The rear body of a robotic mower needs its lower housing, 2,000 a year. Datum: the ground under the rear axle's middle; x runs to the tail, z up.

On each side a drive unit enters along x 0, z 147.5, with a 56.2 mm spigot, a flange seated at y ±138 and four screws at ±25 mm; it reaches in to y ±31. At the same height the neck's pivot housing seats at x −41, with a barrel back to x 26 that tapers from 44 to 42.6 mm, and screws 34 mm beside and 19 above and below its axis. It brings 16 N m. A battery of 78 × 142 × 42 mm comes from below, centred on x 54, and must be changeable without opening the dry space. A 66 × 236 mm circuit board and a cover on a 3.5 mm sealing cord come from above. Rain falls on it, and the tail is lifted with 175 N. The tyres begin at y ±154.

The board lies at z 137 on four screws at x 47 and 90, y ±62. The cover is screwed from below at x −45.5, y ±120, where it seats at z 252, and at x 120, y ±114, where it seats at z 186; two more screws at x 134, y ±48 hold the tail's grip. A lid with four screws at x 30 and 78, y ±82 shuts the battery in. Through the walls go the battery's M10 plug (x 33, y −58), an M12 key switch at the rear (y 90, z 162), the charging lead (x 131, y 0) and a vent (x 126, y 85). The neck rolls 15° each way, until its lever meets one of two rubber buffers, 14 mm across and 12 high, at x 30, y ±40 with their tops at z 128.

One deep housing has to hold three bearing seats true and keep a flat sealing rim. ABS shrinks little and evenly, and 2,000 a year pay for an injection mould with slides for the side, front and rear openings. Walls are 3 mm with 1° draft.

A well reaches down to z 66 for motors and battery; round it a shallow tray at z 183 carries the rim and the tail. The battery bay is a box pushed up from the well's floor to z 112, so its roof keeps the dry space closed while the pack is out.

Four screws in plastic should not take the neck's moment alone. A box of ribs therefore ends in a bulkhead at x 20 that holds the barrel's far end. Over the 61 mm between them, 16 N m becomes about 260 N at each.

The rim has a groove 5 mm deep for the cord, and notches in its outer lip drain the rain.

The part in CadQuery (millimetres):

```python
"""Rear tub."""

import math
import cadquery as cq

DRAFT = 1.0
PIN_DRAFT = 0.6  # bosses, ribs and bores
WALL = 3.0  # the tub's walls
SKIN = 2.5  # the cover's wall
COVE, SKIN_COVE, SMALL_COVE = WALL / 2, SKIN / 2, 1.0  # radii of the inside corners: of walls, under the rim, of grooves and shoulders
BIG_PILOT = 3.3
BIG_CLEAR = 4.6
BIG_BOSS = 8.4
SMALL_PILOT = 2.3
SMALL_BOSS = 6.0
LIP, GROOVE_W, GROOVE_DEEP, BAND = 2.0, 3.8, 5.0, 7.5  # the double rim
TUB_INSET = LIP + GROOVE_W
DRAIN_D, DRAIN_DEEP = 6.0, 3.0  # notches in the outer lip let the rain off the sealing cord
SCREW_SEAL = 1.0  # bonded seals close every screw hole that leads inside
TOWER_BORE, TOWER_WALL = 9.0, 2.2  # screw towers
TYRE_D = 295.0
AXLE_Z = TYRE_D / 2
GEARBOX_D = 56.0
PAD_Y = 138.0
AXLE_SCREW = 25.0
PAD_BORE = 56.6
O_RING_SEAT = 1.6
REAR_RIM, TRAY_FLOOR, TUB_FLOOR = 196.0, 183.0, 66.0
REAR_PLAN = [(-48, 43, 20), (-63, 96, 30), (-63, 139, 8), (132, 139, 9), (151, 104, 150), (164, 68, 6), (149, 67, 3), (158.5, 0, 250)]
TRAY_PLAN = [*REAR_PLAN[:-2], (148, 67, 1.5), REAR_PLAN[-1]]  # inside the tub, the tail's notch leaves room for the radius beside it
WELL_PLAN = [(-31, 46, 10), (-39, 62, 10), (-39, 127, 6), (112, 127, 14)]
REAR_DRAINS = [(-47, 20), (-62, 118), (-42, 138), (50, 138), (115, 138)]
REAR_TOWERS, REAR_TOWER_TOP = [(-45.5, 120), (-45.5, -120)], 252.0
TAIL_SCREWS = [(120, 114), (120, -114)]
GRIP_SCREWS = [(134, 48), (134, -48)]
BAY_X, BAY_L, BAY_W, BAY_ROOF = 54.0, 80.0, 144.0, 112.0  # battery bay
LID_SCREWS = [(BAY_X + x, y) for x in (-24, 24) for y in (-82, 82)]
BATTERY_PLUG = (33, -58)
PLUG_THREAD = 10.0
CHARGE_LEAD = (131, 0)
GROMMET_HOLE = 10.0
VENT, VENT_HOLE = (126, 85), 7.0  # lets out pressure and the buzzer's sound
KEY_Y = 90.0
KEY_Z = 162.0
KEY_THREAD = 12.0
KEY_FLAT = 5.5
MAIN_BOARD_AT = (73.0, 0.0, 137.0)
MAIN_BOARD_HOLES = [(x, y) for x in (-26, 17) for y in (-62, 62)]
ROLL = 15.0
HOUSING_FACE = -41.0
HOUSING_D = 44.0
HOUSING_SCREWS = [(y, z) for y in (-34, 34) for z in (-19, 19)]
HOUSING_REAR = 26.0
BULKHEAD_X = 20.0
TUNNEL_TOP = 176.0
BUSH = (34.0, 26.0, 42.0, 2.0)  # outside, length, flange, flange thickness
LEVER_X, LEVER_T, LEVER_REACH, LEVER_HALF, LEVER_TIP = HOUSING_REAR + BUSH[3] + 0.2, 4.0, 47.0, 8.0, 3.0
BUFFER, BUFFER_Y = (14.0, 12.0), 40.0
BUFFER_TOP = AXLE_Z - (LEVER_REACH - LEVER_TIP) * math.sin(math.radians(ROLL)) - (LEVER_HALF - LEVER_TIP) * math.cos(math.radians(ROLL)) - LEVER_TIP
UP, DOWN = (0, 0, 1), (0, 0, -1)
SIDES = (-1, 1)  # left, right


def tan(degrees):
    return math.tan(math.radians(degrees))


def both(half):
    """A whole plan from the corners of its right half."""
    return half + [(x, -y, r) for x, y, r in half[::-1] if y]


def oblong(length, width, radius, x=0.0, y=0.0):
    return [(x + a * length / 2, y + b * width / 2, radius) for a, b in ((-1, -1), (1, -1), (1, 1), (-1, 1))]


def outline(plan, inset=0.0, z=0.0, least=0.8):
    """Straights and arcs through the corners (x, y, radius) of a plan, set in by inset; no radius falls under least."""
    points = [cq.Vector(x, y, z) for x, y, _ in plan]
    hand = math.copysign(1, sum(a.x * b.y - b.x * a.y for a, b in zip(points, points[1:] + points[:1])))
    arcs = []
    for k, corner in enumerate(points):
        come, go = (corner - points[k - 1]).normalized(), (points[(k + 1) % len(points)] - corner).normalized()
        turn = math.atan2(come.cross(go).z, come.dot(go))
        corner = corner + cq.Vector(UP).cross(come + go).normalized() * (hand * inset / math.cos(turn / 2))
        radius = max(plan[k][2] - inset * hand * math.copysign(1, turn), least)
        run = radius * abs(math.tan(turn / 2))
        arcs.append((corner - come * run, corner + (go - come).normalized() * (radius * (1 / math.cos(turn / 2) - 1)), corner + go * run))
    edges = []
    for arc, following in zip(arcs, arcs[1:] + arcs[:1]):
        edges.append(cq.Edge.makeThreePointArc(*arc))
        if (following[0] - arc[2]).Length > 1e-6:
            edges.append(cq.Edge.makeLine(arc[2], following[0]))
    return cq.Wire.assembleEdges(edges)


def drafted(plan, z0, z1, inset=0.0, draft=DRAFT, least=0.8):
    """A plan drawn from z0 to z1, narrowing on its way by the draft."""
    wires = [outline(plan, inset, z0, least), outline(plan, inset + abs(z1 - z0) * tan(draft), z1, least)]
    return cq.Workplane(obj=cq.Solid.makeLoft(wires, True))


def pin(at, way, d, length, draft=PIN_DRAFT):
    """A boss or core pin of diameter d at its root, narrowing by the draft."""
    at, way = cq.Vector(at), cq.Vector(way)
    if draft:
        return cq.Solid.makeCone(d / 2, d / 2 - length * tan(draft), length, at, way)
    return cq.Solid.makeCylinder(d / 2, length, at, way)


def boss(at, way, d, length):
    """A drafted boss of diameter d at its free end, from where it runs along way to its root."""
    return pin(at, way, d, length, -PIN_DRAFT)


def pilot(at, way, d, depth):
    return pin(at, way, d + 0.4 * depth * tan(PIN_DRAFT), depth, 0.5 if depth > 8 else 0)


def block(x0, x1, y0, y1, z0, z1):
    return cq.Solid.makeBox(x1 - x0, y1 - y0, z1 - z0, cq.Vector(x0, y0, z0))


def group(shapes):
    """Several shapes on one workplane, to be joined or cut together."""
    return cq.Workplane().newObject(shapes)


def rounded(body, radius, top=True):
    """The body with the edge of its top or bottom face rounded."""
    return body.faces(">Z" if top else "<Z").edges().fillet(radius)


def inner_edges(face):
    return [edge for wire in face.innerWires() for edge in wire.Edges()]


def roots(body, z):
    """The edges along which walls and bosses stand on the flat face at height z."""
    level = [face for face in body.faces().vals() if abs(face.Center().z - z) < 0.01]
    return inner_edges(max(level, key=lambda face: face.Area()))


def coved(body, z, radius):
    """The body with a radius at the root of what stands on its flat face at height z."""
    return body.newObject(roots(body, z)).fillet(radius)


def facing(at, way, x_dir):
    """The place of a piece whose z axis points along way."""
    return cq.Location(cq.Plane(at, x_dir, way))


def tub_body(plan, rim, floor):
    """The outside of a tub's wall and floor."""
    return drafted(plan, rim, floor, TUB_INSET)


def tub_room(plan, rim, floor):
    """The room in a tub, rounded where wall and floor meet."""
    return rounded(drafted(plan, rim, floor + WALL, TUB_INSET + WALL, least=COVE + 0.3), COVE, top=False)


def rim_band(plan, rim):
    return drafted(plan, rim, rim - BAND).cut(drafted(plan, rim + 1, rim - BAND - 1, TUB_INSET + 1))


def rim_groove(plan, rim):
    groove = drafted(plan, rim, rim - GROOVE_DEEP, LIP).cut(drafted(plan, rim, rim - GROOVE_DEEP, TUB_INSET, -DRAFT))
    return rounded(groove, SMALL_COVE, top=False)


def rim_drains(places, rim):
    return [pin((x, s * y, rim), DOWN, DRAIN_D, DRAIN_DEEP, 3) for x, y in places for s in SIDES]


def tower(x, y, floor, top):
    """A hollow screw tower and its two cores: the counterbore from below and the screw's hole."""
    return boss((x, y, top), DOWN, TOWER_BORE + 2 * TOWER_WALL, top - floor - 1), [boss((x, y, top - WALL), DOWN, TOWER_BORE, top - floor - WALL), pin((x, y, top), DOWN, BIG_CLEAR, WALL, 0)]


def post(x, y, floor, top):
    """A tall boss for a small screw, and its cores from both ends."""
    shaft = (
        cq.Workplane("XZ")
        .polyline([(0, floor + 1), (4.6, floor + 1), (4.2, top - 11), (SMALL_BOSS / 2 + 0.1, top - 9), (SMALL_BOSS / 2, top), (0, top)])
        .close()
        .revolve(360, (0, 0, 0), (0, 1, 0))
        .translate((x, y, 0))
    )
    return shaft.val(), [pilot((x, y, top), DOWN, SMALL_PILOT, 9.5), boss((x, y, top - 12), DOWN, 4.4, top - 12 - floor)]


def d_shaft(d, flat, z0, z1):
    """A shaft or bore with a flat toward +x."""
    return pin((0, 0, z0), UP, d, z1 - z0, 0).cut(block(flat, d, -d, d, z0 - 1, z1 + 1))


AXLE = {s: facing((0, 0, AXLE_Z), (0, s, 0), (1, 0, 0)) for s in SIDES}
NECK = facing((0, 0, AXLE_Z), (1, 0, 0), (0, 1, 0))  # its z is the product's x
AXLE_SCREWS = [(x * AXLE_SCREW, y * AXLE_SCREW) for x in SIDES for y in SIDES]


def well_body(inset=0.0):
    well = drafted(both(WELL_PLAN), TRAY_FLOOR + WALL + 1, TUB_FLOOR + inset, inset - (WALL + 1) * tan(DRAFT))
    return rounded(well, 5 - inset, top=False)


def bay_body(grow=0.0):
    return rounded(drafted(oblong(BAY_L, BAY_W, 4, BAY_X), TUB_FLOOR + grow / 2, BAY_ROOF + grow, -grow), 1.5 + grow)


def axle_pad_cores():
    """The side slide's pins, along the axle: the bore for the drive unit, the seat of its O-ring, the screws' pilots."""
    return [boss((0, 0, PAD_Y - 18), UP, PAD_BORE, 18), pin((0, 0, PAD_Y), DOWN, GEARBOX_D + 5.4, O_RING_SEAT, 0), *[pilot((x, y, PAD_Y), DOWN, BIG_PILOT, 12) for x, y in AXLE_SCREWS]]


def housing_pad_cores():
    """The front slide's pins: the bore through wall and bulkhead, the seat of the O-ring, the screws' pilots."""
    return [pin((0, 0, HOUSING_FACE), UP, HOUSING_D + 0.3, BULKHEAD_X + 5 - HOUSING_FACE), pin((0, 0, HOUSING_FACE), UP, HOUSING_D + 5.4, O_RING_SEAT, 0),
            *[pilot((y, z, HOUSING_FACE), UP, BIG_PILOT, 11.2) for y, z in HOUSING_SCREWS]]


def key_core():
    """The rear slide's pin, whose flat keeps the key switch from turning."""
    return d_shaft(KEY_THREAD + 0.3, KEY_FLAT + 0.1, -WALL - 1, 1).moved(facing((WELL_PLAN[-1][0], KEY_Y, KEY_Z), (1, 0, 0), (0, 1, 0)))


def make_rear_tub():
    plan, roof = both(REAR_PLAN), BAY_ROOF + WALL
    outside = tub_body(plan, REAR_RIM, TRAY_FLOOR).union(well_body()).union(rim_band(plan, REAR_RIM))
    tub = coved(coved(outside, TRAY_FLOOR, COVE), REAR_RIM - BAND, SKIN_COVE)

    # pads for the drive units and the pivot housing
    for side in SIDES:
        pad = boss((0, 0, PAD_Y), DOWN, 64.6, 14).fuse(*[boss((x, y, PAD_Y), DOWN, BIG_BOSS, 14) for x, y in AXLE_SCREWS])
        tub = tub.union(group([pad.moved(AXLE[side])]))
        beside = cq.Vertex.makeVertex(BAY_X, side * PAD_Y, AXLE_Z)
        wall = min(tub.faces().vals(), key=lambda face: face.distance(beside))
        tub = tub.newObject(inner_edges(wall)).fillet(SMALL_COVE)
    housing_pad = [boss((0, 0, HOUSING_FACE), UP, 52.4, 13), *[boss((y, z, HOUSING_FACE), UP, BIG_BOSS, 13) for y, z in HOUSING_SCREWS]]
    tub = tub.union(group([b.moved(NECK) for b in housing_pad]))

    room = tub_room(both(TRAY_PLAN), REAR_RIM, TRAY_FLOOR).union(well_body(WALL))
    room = coved(room, TRAY_FLOOR + WALL, WALL)
    tub = tub.cut(group([room.val(), rim_groove(plan, REAR_RIM).val()]))

    # battery bay, open below
    tub = coved(tub.union(bay_body(WALL)), TUB_FLOOR + WALL, COVE)

    # the tunnel whose bulkhead carries the pivot housing's far end
    tunnel_plan = oblong(BULKHEAD_X + 2.2 + 40, 57, 4, (BULKHEAD_X + 2.2 - 40) / 2)
    tunnel = (
        drafted(tunnel_plan, TUNNEL_TOP, TUB_FLOOR + 1, 0, -0.5)
        .cut(drafted(tunnel_plan, TUNNEL_TOP, TUB_FLOOR + 1, 2.2, 0.5))
        .intersect(well_body(WALL / 2))
    )
    old_edges = tub.edges().vals() + tunnel.edges().vals()
    tub = tub.union(tunnel)
    seams = cq.Compound.makeCompound(tub.edges().vals()).cut(*old_edges)
    tub = tub.newObject([e for e in seams.Edges() if e.Center().z < TUNNEL_TOP - 1]).fillet(SMALL_COVE)

    # bosses of the lid; sockets of the roll stops and posts of the main board on the bay's roof
    tub = tub.union(group([boss((x, y, TUB_FLOOR + 17), DOWN, BIG_BOSS, 16) for x, y in LID_SCREWS]))
    tub = tub.union(group([boss((LEVER_X + LEVER_T / 2, s * BUFFER_Y, BUFFER_TOP - BUFFER[1] + 5), DOWN, BUFFER[0] + 4, 8) for s in SIDES]))
    posts = [post(MAIN_BOARD_AT[0] + x, y, BAY_ROOF, MAIN_BOARD_AT[2]) for x, y in MAIN_BOARD_HOLES]
    towers = [tower(x, y, TRAY_FLOOR, REAR_TOWER_TOP) for x, y in REAR_TOWERS]
    return (
        tub.union(group([body for body, _ in posts + towers]))
        .cut(group([core for _, cores in posts + towers for core in cores]))
        .cut(bay_body())
        .cut(group([pin((LEVER_X + LEVER_T / 2, s * BUFFER_Y, BUFFER_TOP - BUFFER[1]), UP, BUFFER[0] - 0.6, 6, 0) for s in SIDES]))
        .cut(group([pilot((x, y, TUB_FLOOR), UP, BIG_PILOT, 14.5) for x, y in LID_SCREWS]))
        .cut(group([pin((x, y, TRAY_FLOOR), UP, BIG_CLEAR, WALL, 0) for x, y in TAIL_SCREWS + GRIP_SCREWS]))
        .cut(group([pin((x, y, TRAY_FLOOR + WALL), DOWN, 7.2, SCREW_SEAL, 0) for x, y in GRIP_SCREWS]))
        .cut(group([pin((*BATTERY_PLUG, roof), DOWN, PLUG_THREAD + 0.2, WALL, 0), pin((*CHARGE_LEAD, TRAY_FLOOR), UP, GROMMET_HOLE, WALL, 0), pin((*VENT, TRAY_FLOOR), UP, VENT_HOLE, WALL, 0)]))
        .cut(group([core.moved(AXLE[side]) for side in SIDES for core in axle_pad_cores()]))
        .cut(group([*[core.moved(NECK) for core in housing_pad_cores()], key_core(), *rim_drains(REAR_DRAINS, REAR_RIM)]))
    )


result = make_rear_tub()
```
